- Takes the drive out of a toy's motor box to a gear that the child plugs on outside.
- Distances run outward from the box's middle, along the axle.
- Cross section fixed by the building system: 7.5 mm across, arms 2.4 mm.
- Inner end: a cross socket in the output gear, floor at 18.0 mm, mouth at 23.1 mm, slip fit.
- The box's wall ends just short of 25 mm; its opening may be up to 10 mm wide.
- A beam of ABS covers the wall from 25 to 35 mm. The axle turns in its 7.7 mm hole, whose mouth is 8.1 mm. Two friction pins hold the beam to the box, 20 and 40 mm to one side of the axle; each slides at 21 N, 31 N at most.
- The outside gear sits at 36 to 45 mm. Pushing it on or pulling it off takes up to 68 N. The axle must not come out with it.
- 260 rpm; torque up to 84 mN m at stall. Dry, indoors; 30,000 a year.

Pulling off the gear is the hard case, because the socket inside has no grip. A collar passes the pull to the beam: 9 mm across, 1.2 mm thick, from 23.5 to 24.7 mm. It lies within the wall's opening, and the beam shuts it in with 0.3 mm of play. It overlaps the beam's 8.1 mm mouth all round, so 68 N on that 12 mm² ring is under 6 MPa.

The beam's own hold falls short of 68 N. Its two pins give way at 42 N together, 62 N at most, and sooner because both stand to one side of the axle. If the child holds only the box, a tight gear can bring the beam and the axle off with it. The building instructions therefore show the beam pressed onto the box with a finger on each side of the gear while the gear is pulled, so that the fingers and not the pins take the 68 N, 34 N on each side. The risk stays for a child who doesn't do so: no collar can make the pins hold more.

The axle is 27 mm long, from the socket's floor to the gear's outer face. It therefore passes the push straight to the socket's floor.

Acetal suits a shaft that runs dry in an ABS hole. At stall the cross section sees about 3.5 MPa in torsion, taking 58 mm⁴ for its stiffness.

It is moulded lying down, parted through one pair of arms, with the gate at one end. The inner corners are rounded and both ends are bevelled, to find the socket and the gear.

CAD program (CadQuery, mm):

```python
"""Motor axle, along x, with x = 0 at its middle, 31.5 mm out from the box's middle. Its +x end points inward and slips into the output gear. Its collar turns in the box's wall, where the beam shuts it in"""

import cadquery as cq

PITCH = 10.0
LEAD = 0.3
AXLE = 7.5
AXLE_ARM = 2.4
MOTOR_AXLE = 27.0
AXLE_COLLAR, COLLAR_PLAY = (9.0, 1.2), 0.3  # diameter and thickness, and its play to the beam and all round in the box's wall
STAGE_FACES = [(9.8, 12.5), (13.3, 16.0), (16.5, 20.3)]  # faces of the gearbox's three wheels, outward from the box's middle; the last is the output gear
OUTPUT_FLOOR = 1.5
AXLE_SEAT = STAGE_FACES[2][0] + OUTPUT_FLOOR if False else STAGE_FACES[2][0] + OUTPUT_FLOOR
SIDE = 2.5 * PITCH  # the beam's inner face, from the box's middle


def cross(arm, across, length):
    """The axle's arms, with rounded inner corners."""
    return (
        cq.Workplane()
        .box(length, across + 1, arm)
        .union(cq.Workplane().box(length, arm, across + 1))
        .edges("|X")
        .edges(cq.selectors.BoxSelector((-1, -arm, -arm), (1, arm, arm)))
        .fillet(0.5)
    )


def axle(length):
    """Along x, with one pair of arms in the xy plane."""
    return (
        cq.Workplane("YZ", origin=(-length / 2, 0, 0))
        .circle(AXLE / 2)
        .extrude(length)
        .edges("%CIRCLE")
        .chamfer(2 * LEAD)
        .intersect(cross(AXLE_ARM, AXLE, length))
    )


(d, thick), face = AXLE_COLLAR, AXLE_SEAT + MOTOR_AXLE / 2 - SIDE + COLLAR_PLAY
collar = cq.Workplane("YZ", origin=(face, 0, 0)).circle(d / 2).extrude(thick)

result = axle(MOTOR_AXLE).union(collar)
```
